- Floor of a battery truck's chassis, and its ballast: about 100 kg, low down.
- Datum: x forward from the rear axle, y from the centre line, z from the ground.
- Lies between side frames (y ±294), from the tail (x −195) to the last bulkhead's front (x 920).
- Equipment stands at z 85; keep 60 mm ground clearance.
- Lift ram: 16.3 kN down; M8 threads in its foot at x 395, y ±18.
- Pump: M10 threads in its foot at x −131 and −49, y 0.
- M8 battery rods: x 758, y ±185.
- Ø12 chain anchors at x 475, y ±21 reach down to z 81 and need adjusting room.
- Cases with M6 screws (x/y/spacing along x): 758/−248/174, 130/150/174, 680/270/94, 680/226/94, 130/255/54, 830/250/84, 130/−250/64, 300/202/60, 130/−110/174. Earth screw: 10/262.
- 600 a year.

Ballast and floor can be the same piece. At 1,115 × 588 mm, 20 mm of S235 weighs 1,115 × 588 × 20 × 7.85e-6 = 103 kg, and its underside stays 65 mm off the ground.

It is laser-cut to a plain rectangle, and the screw holes are drilled in a jig so that the bought units drop onto them. The ram and the pump are screwed from below. Those four holes are countersunk, so no head hangs into the ground clearance.

Everything else is screwed from above into threads cut straight through the plate: nineteen M6 and two M8. At 20 mm there is ample thread without nuts, which nobody could reach once the truck stands on its wheels.

The chain anchors dip 4 mm below the top face. Two 22 mm through holes leave 5 mm all round them, so the chains can be taken up.

CAD program (OpenSCAD, mm):

```openscad
// Belly plate.

$fn = 96;
eps = 0.01;

SIDES = [-1, 1];  // right, left
CLEARANCE = [[4, 4.5], [5, 5.5], [6, 6.6], [8, 9], [10, 11], [12, 13.5]];
TAIL = -200;
CLEAR = 65;
SKIN = 5;
PLATE = 12;
HEAVY = 20;
RAIL_Y = 294;  // inner face of the side frames
BULKHEADS = [245, 596, 908];
MAST = 395;
CHAIN_X = 80;
SHEAVE_Y = 63;
SHEAVE_R = 42;
BASE_SCREWS = 36;
BATTERY = [260, 168, 212];
BATTERY_X = 758;
PUMP_X = -90;
PUMP_SCREWS = 82;
// name, position, size
ELECTRICS = [
    ["Controller", [758, -248], [190, 60, 150]],
    ["Charger", [130, 150], [190, 120, 70]],
    ["Fuse", [680, 270], [110, 40, 40]],
    ["Control fuses", [680, 226], [110, 36, 40]],
    ["Alarm", [130, 255], [70, 50, 40]],
    ["Contactor", [830, 250], [100, 60, 80]],
    ["Tilt sensor", [130, -250], [80, 50, 30]],
    ["Height encoder", [300, 202], [76, 40, 50]],
    ["Cable reel", [130, -110], [190, 90, 85]]
];

function pair_of(x, y, apart) = [for (i = SIDES) [x + i * apart / 2, y]];

RAM_SCREWS = [for (s = SIDES) [MAST, s * BASE_SCREWS / 2]];
PUMP_BOLTS = pair_of(PUMP_X, 0, PUMP_SCREWS);
BATTERY_BOLTS = [for (s = SIDES) [BATTERY_X, s * (BATTERY[1] + 17)]];
UNIT_SCREWS = [for (unit = ELECTRICS) each pair_of(unit[1][0], unit[1][1], unit[2][0] - 16)];
EARTH = [10, 262];

// A pair of chain anchors: way is -1 behind the mast, 1 before it.
function anchors(way, y) = [for (s = SIDES) [MAST + way * CHAIN_X, s * y]];

INNER_RUN = SHEAVE_Y - SHEAVE_R;

module holes(places, d) {
    for (p = places)
        translate([p[0], p[1], CLEAR - eps])
            cylinder(d = d, h = HEAVY + 2 * eps);
}

// For screws to ISO 10642.
module countersink(places, d) {
    r = 1.12 * d;
    holes(places, lookup(d, CLEARANCE));
    for (p = places)
        translate([p[0], p[1], CLEAR - eps])
            cylinder(r1 = r + eps, r2 = 0, h = r + eps);
}

difference() {
    translate([TAIL + SKIN, -RAIL_Y, CLEAR])
        cube([BULKHEADS[2] + PLATE - (TAIL + SKIN), 2 * RAIL_Y, HEAVY]);

    countersink(RAM_SCREWS, 8);
    countersink(PUMP_BOLTS, 10);
    holes([each UNIT_SCREWS, EARTH], 6);
    holes(BATTERY_BOLTS, 8);
    holes(anchors(1, INNER_RUN), 22);  // room to take up the front chains
}
```
